- **Job:** closes the rear of a linear actuator's plastic housing and keeps the rear clevis in it. All the pull passes through this part.
- **Datum:** the actuator's axis, on the housing's flat rear face.
- **Clevis:** its round foot, 39.2 mm across, lies flush with the housing face and presses outward on this part. Its neck passes through: 28 mm square, with the corners cut to a 32 mm circle. The neck must not turn, but must fit in two positions 90° apart.
- **Housing:** four screw holes at ±17.5 mm across and ±17 mm up and down, for 4.5 mm countersunk screws with 8.4 mm heads.
- **Load:** 4000 N outward, on the foot.
- **Room:** 54 mm square about the axis. Fitters' hands reach it.
- **Surroundings:** indoors, wet cloths.
- **Number:** 50,000 a year.

The plate is a small frame bent by the foot in the middle and held at its corners. Cut it through the centre: two screws pull 2000 N at 17.5 mm, and half the foot's rim pushes back at a mean 12.5 mm, so the moment is 10 N m. Only 49 − 28.3 = 20.7 mm of width is left beside the opening. At 3 mm thick that gives about 320 MPa, so I choose S355. A 2.5 mm plate would reach about 465 MPa and yield.

A flat part with five openings is stamped from strip at this volume, then tumbled and zinc plated against wet cloths.

The opening repeats the neck's outline 0.3 mm larger, so the clevis fits in both positions and cannot turn. The countersinks leave 4 mm to the opening and 2.8 mm to the nearest edge. The outer corners are cut by 3 mm and rounded for the fitter's hands.

The model, in OpenSCAD:

```openscad
// Rear plate.

$fn = 96;

BOTTOM = -24;
PLATE_T = 3;
PLATE_W = 49;
PLATE_TOP = 25;
PLATE_CORNER = 3;
PLATE_PITCH = [35, 34];
PLATE_HOLE = 4.8;
PLATE_SINK = 8.4;
NECK = 28;
NECK_D = 32;
NECK_PLAY = 0.3;
eps = 0.01;

module span(x0, x1, y0, y1) {
    translate([x0, y0]) square([x1 - x0, y1 - y0]);
}

module round_corners(r) {
    offset(r = r) offset(delta = -r) children();
}

// Square, so that the clevis fits in two positions
module neck_outline(grow = 0) {
    round_corners(2)
        intersection() {
            square(NECK + grow, center = true);
            circle(d = NECK_D + grow);
        }
}

module plate_outline() {
    round_corners(PLATE_T / 2)
        hull() {
            span(-PLATE_W / 2 + PLATE_CORNER, PLATE_W / 2 - PLATE_CORNER, BOTTOM, PLATE_TOP);
            span(-PLATE_W / 2, PLATE_W / 2, BOTTOM + PLATE_CORNER, PLATE_TOP - PLATE_CORNER);
        }
}

// 90 degree countersink, with its top at z = 0
module countersunk_hole() {
    sink = (PLATE_SINK - PLATE_HOLE) / 2;
    translate([0, 0, -PLATE_T - eps])
        cylinder(d = PLATE_HOLE, h = PLATE_T + 2 * eps);
    translate([0, 0, -sink])
        cylinder(r1 = PLATE_HOLE / 2, r2 = PLATE_SINK / 2 + eps, h = sink + eps);
}

module plate() {
    difference() {
        linear_extrude(PLATE_T)
            difference() {
                plate_outline();
                neck_outline(NECK_PLAY);
            }
        for (x = [-1, 1], y = [-1, 1])
            translate([x * PLATE_PITCH[0] / 2, y * PLATE_PITCH[1] / 2, PLATE_T])
                countersunk_hole();
    }
}

plate();
```
